A drone's rotor motor cools itself with radial vanes on top of its turning bell. The slots between the vanes are open above; this part closes them, so that air is thrown out at the rim. 160,000 a year.

Datum: the motor's axis and the flat top of the vanes.

- The vanes reach to 130 mm diameter, over a rim of 131 mm.
- Two round bosses, 21.9 mm across, rise through this level 41 mm either side of the axis. The blades' washers lie on them, 3 mm above the vanes.
- Four M4 screws on a radius of 16.75 mm, at 45° to the line of the bosses, hold part and bell to the shaft.
- In half the motors a standing tube of 18 mm passes through the centre.
- 2,500 rpm, in rain and spray.

Only 3 mm is free between the vanes and the blades' washers, and the part has to be light and balanced. A flat disc of 1 mm sheet leaves 2 mm. At 160,000 a year it is blanked and pierced in one stroke, which also keeps every hole true to the rim.

The sheet is 5052-H32, which stands damp and salts well, anodised. The disc is 131 mm across, flush with the rim, and rests on the vanes, so it needs no ribs. At 2,500 rpm the rim runs at 17 m/s, and the stress from spinning is about 2,700 × 17² = 0.8 MPa.

The boss holes are 22.4 mm, about 0.25 mm clear all round. The centre hole is 21 mm, which leaves 1.5 mm round the standing tube. The screw holes are 4.5 mm, with 4 mm of metal between them and the centre hole.

The model, in OpenSCAD:

```openscad
// Bell cover.

$fn = 200;

BOTH = [-1, 1];
CLEARANCE_M4 = 4.5;

FAN_D = 131;
COVER_T = 1;
HUB_SCREW_R = 16.75;
EYE_BOSS_D = 22;
BLADE_PIVOT = 41;

function around(radius, count, first = 0) =
    [for (k = [0 : count - 1]) radius * [cos(first + 360 * k / count), sin(first + 360 * k / count)]];

BELL_COVER_HOLES = [
    [0, 0, 21],
    for (s = BOTH) [s * BLADE_PIVOT, 0, EYE_BOSS_D + 0.4],
    for (p = around(HUB_SCREW_R, 4, 45)) [p.x, p.y, CLEARANCE_M4]
];

module cover() {
    linear_extrude(COVER_T)
        difference() {
            circle(d = FAN_D);
            for (hole = BELL_COVER_HOLES)
                translate([hole.x, hole.y])
                    circle(d = hole.z);
        }
}

cover();
```
